Some customers will want one more feed line through the glass lid of their spin coater. Until then the opening stays closed with an M4 screw. Please design the fitting that lines the hole and takes either the screw or an M4 hose nipple.

The glass is toughened, 5 thick, with a hole of 8.5. From below, a round plastic nut holds the fitting: M8 × 1, 15 across, 9 high. Nothing should hang below the nut, as the wafer spins underneath. The fitting sees vapour and drops of acetone, PGMEA and resist, and no load beyond finger tightening. It must not chip the glass. One per machine, 150 machines a year.

A soft plastic against glass avoids chips, and polypropylene resists the solvents. At this size it is a short turning job from bar.

The head is 15 across and 5 high, the same width as the nut, so both press on nearly the same ring of glass. It laps the 8.5 hole by 3.25 all round. The top edge has a chamfer of 1.

The shank is 8 across and 14 long: 5 for the glass and 9 for the nut, so it ends flush with the nut. The M8 × 1 thread covers the lower 10. It thus starts inside the glass, and the nut can draw up tight without running out of thread.

An M4 thread goes right through the middle. It takes the blanking screw now and a nipple later, and needs no drilling at the customer's.

CAD program (build123d, mm):

```python
"""Spare port."""

from build123d import *

BLANK_D = 15
BLANK_H = 5
BLANK_THREAD = 8
BLANK_L = 14
BLANK_BORE = 4


def half_section(*points):
    """The outline of a turned piece, as (radius, z)."""
    with BuildSketch(Plane.XZ) as s:
        with BuildLine():
            Polyline(*points, close=True)
        make_face()
    return s.sketch


bore, shank, head = BLANK_BORE / 2, BLANK_THREAD / 2, BLANK_D / 2
with BuildPart() as p:
    revolve(half_section((bore, -BLANK_L), (shank - 0.6, -BLANK_L), (shank, 0.6 - BLANK_L), (shank, 0), (head, 0), (head, BLANK_H - 1), (head - 1, BLANK_H), (bore, BLANK_H)), Axis.Z)

result = p.part
```
